- Insulating carrier for nine sprung contacts between a robot and its sander: 48 V, 10 A.
- Datum: contact face and axis.
- Housing: Ø16.5 bore for the first 3 mm below the face, then a step to Ø18.3 with one flat, 8.4 from the axis toward -x, its corners rounded to radius 4.5. The insert enters from below, through an 18.5 mm thread core, and must fit one way only.
- Four power receptacles, Ø2.52: at x = -0.8, and on radius 5.7 at 0° (earth) and ±60°.
- Five signal receptacles, Ø2.02: radius 6 at ±103°, ±140°, 180°.
- All are pressed in from the face and reach 11.7 down; crimped wires leave below.
- An M2.5 screw from +x retains it: 6.5 below the face, tip 8.1 from the axis.
- Contact springs push down with 17 N in all.
- 0 to 40 °C, dust. 300 a year.

The insert must insulate, resist flame and grip pressed-in metal. Glass-filled PBT of grade V-0 does all three. 300 a year don't carry a mould, so it is turned from rod on a chucking stub. The flat and holes are cut there, and the stub is faced off last.

The length is 14 mm, so the receptacles' tails end 2.3 mm inside, away from the metal housing. The body is Ø18.22 and passes the 18.5 mm thread core. The upper 3 mm are Ø16.35, and the step between them meets the housing's.

The flat stands 8.36 mm from the axis and allows one position only.

The receptacle holes are 2.5 and 2.0 mm, so each sleeve is 0.02 mm tight.

A 2.6 mm side hole takes the screw's tip. About 0.7 mm of full thread bears there, and 17 / (0.7 × 2.5) is 10 MPa. The wall between this hole and the nearest receptacle is 0.85 mm; that contact is the earth.

The part in CadQuery (millimetres):

```python
"""Contact insert. Origin on the axis at the back; the contact face is at z = 14.

RECESS_Z, INSERT_STEP_Z, INSERT_Z and LOCK_Z are heights over the housing's foot, 10 below the back.
"""

import math
import cadquery as cq


def polar(radius, degrees, about=(0, 0)):
    return (about[0] + radius * math.cos(math.radians(degrees)), about[1] + radius * math.sin(math.radians(degrees)))


EDGE = 0.4  # chamfer round the contact face
LEAD_IN = 0.3  # chamfer at both ends of the wide body
RECESS_Z = 24
INSERT_D, INSERT_GAP = 16.5, 0.15
INSERT_H, INSERT_SEAT_D, INSERT_STEP_Z, INSERT_PLAY = 14, 18.3, 21, 0.08  # it goes in from behind, up to a step
KEY_FLAT = 8.4
KEY_R = 4.5
INSERT_Z = RECESS_Z - INSERT_H
LOCK_Z = 17.5
LOCK_TIP_X = 8.1
LOCK_HOLE_D = 2.6
LOCK_AIR = 0.3
POWER_PINS = [(-0.8, 0)] + [polar(5.7, a) for a in (0, 60, -60)]
SIGNAL_PINS = [polar(6, a) for a in (103, 140, 180, -140, -103)]
POWER = dict(sleeve=2.5, barrel=2.1, head=3, tip=1.3, piston=1.7, wire=1.9)
SIGNAL = dict(sleeve=2, barrel=1.6, head=2.1, tip=0.8, piston=1.1, wire=1.2)


def turned(points):
    """A half section, (radius, z), revolved about z."""
    return cq.Workplane("XZ").polyline(points).close().revolve(360, (0, 0, 0), (0, 1, 0))


def key_outline(play=0):
    """The insert's seat, round with one flat; with play, the insert."""
    return (
        cq.Sketch()
        .circle((INSERT_SEAT_D - play) / 2)
        .push([(play / 2 - KEY_FLAT - INSERT_SEAT_D / 2, 0)])
        .rect(INSERT_SEAT_D, INSERT_SEAT_D, mode="s")
        .reset()
        .vertices("<X")
        .fillet(KEY_R - play / 2)
        .reset()
    )


def insert_outside():
    """From the face down to the back."""
    face, body, step = (INSERT_D - INSERT_GAP) / 2, (INSERT_SEAT_D - INSERT_PLAY) / 2, INSERT_STEP_Z - INSERT_Z
    return [(face - EDGE, INSERT_H), (face, INSERT_H - EDGE), (face, step), (body - LEAD_IN, step), (body, step - LEAD_IN), (body, LEAD_IN), (body - LEAD_IN, 0)]


key = cq.Workplane("XY").placeSketch(key_outline(INSERT_PLAY)).extrude(INSERT_H)
lock_hole = (
    cq.Workplane("YZ", origin=(LOCK_TIP_X - LOCK_AIR, 0, LOCK_Z - INSERT_Z))
    .circle(LOCK_HOLE_D / 2)
    .extrude(INSERT_D)
)

part = turned([(0, INSERT_H), *insert_outside(), (0, 0)]).intersect(key).cut(lock_hole)
for pins, size in ((POWER_PINS, POWER), (SIGNAL_PINS, SIGNAL)):
    part = part.faces(">Z").workplane(origin=(0, 0, INSERT_H)).pushPoints(pins).hole(size["sleeve"])

result = part
```
